Fingers must be kept out of the place where a stacker's lifting chain runs onto its sprocket. Two flat side plates already cover the flanks at the front; this piece closes the rim between them. All positions count from the sprocket's axis.

- Side plates: 2 mm mild steel, inner faces 41 mm apart. Their front edge is upright, 66 mm ahead, from 56 mm below the axis up to its level. From there it follows a 66 mm radius over the top.
- Chain: 20 mm wide and 15 mm deep. Its outer edge runs 53 mm from the axis, and it leaves downwards at the front.
- Below the sprocket, the front of the fixed head that carries it stands 17 mm ahead of the axis.
- A fixed hood covers the rear and top. It begins 17 mm ahead of the axis, 64 to 66 mm up.
- A carriage beam passes 80 mm ahead of the axis.
- The cover is taken off forwards to reach the chain.
- Loads: knocks by hand only.
- 2,000 a year.

Only knocks load this piece, so it is a strip of 2 mm mild steel, like the plates it joins. It is laser cut 41 mm wide, to fit between them, and bent on the press brake. Its outer face is flush with their edges at 66 mm, which leaves 14 mm to the passing beam.

The lower part is straight and upright, from 56 mm below the axis to its level. It ends there, so the chain has an open way out. Left plain, that mouth would also let a finger in: it would be open for 11 mm in front of the chain and for 21 mm behind it, right up to the sprocket's teeth. So the strip's lower end is bent 9 mm inwards, to an inner radius of 2 mm, and this lip stops 4 mm from the chain. The cover can't close the space behind the chain, since it has to draw off forwards. The fixed head's designer is therefore asked for a floor of 2 mm sheet, 40 mm wide, welded to the head's front level with the lip. It reaches 38 mm forwards, to 2 mm behind the lip, and is slotted from the front for the chain, 28 mm wide and 21 mm deep, which leaves 4 mm there too. Until the head has this floor, the cover doesn't keep fingers out. Above, the strip curves through 70 degrees about the sprocket's axis and finishes with 4 mm of straight. The inner face is at 64 mm and keeps 11 mm from the chain.

The top end stops 1 to 2 mm in front of the fixed hood. That gap is too small for a finger, and the two don't overlap, so the cover still draws off forwards.

The strip is welded to both plates, and the finished cover is zinc plated.

The model, in OpenSCAD:

```openscad
// Cover hood. Closes the cover's rim, from the chain's way out up to the head's hood.

$fn = 180;

SHEET = 5;
HEAD_R = 66;
HEAD_LOW = -76;
HEAD_CORNER = 20;
SOCKET_W = 30;
COVER_T = 2;
COVER_WRAP = 70;
COVER_W = SOCKET_W + 2 * SHEET + 2 * COVER_T + 1;
LIP = 9;  // from the outer face; it stops 4 mm from the chain

function polar(r, angle) = r * [cos(angle), sin(angle)];

function arc(r, start, end, centre = [0, 0]) =
    let (n = ceil(abs(end - start) * $fn / 360))
    [for (i = [0 : n]) centre + polar(r, start + (end - start) * i / n)];

inner_r = HEAD_R - COVER_T;
low = HEAD_LOW + HEAD_CORNER;
bend = [2 * COVER_T - HEAD_R, low + 2 * COVER_T];  // centre of the lip's bend
tip = polar(2 * COVER_T, 90 - COVER_WRAP);  // straight run past the wrap

module hood() {
    rotate([90, 0, 0])
        linear_extrude(COVER_W - 2 * COVER_T, center = true)
            polygon(concat(
                // outer skin, from the lip's end round its bend, then up and around the head
                [[LIP - HEAD_R, low]],
                arc(2 * COVER_T, 270, 180, bend),
                arc(HEAD_R, 180, 180 - COVER_WRAP),
                [polar(HEAD_R, 180 - COVER_WRAP) + tip],
                // inner skin, back down
                [polar(inner_r, 180 - COVER_WRAP) + tip],
                arc(inner_r, 180 - COVER_WRAP, 180),
                arc(COVER_T, 180, 270, bend),
                [[LIP - HEAD_R, low + COVER_T]]
            ));
}

hood();
```
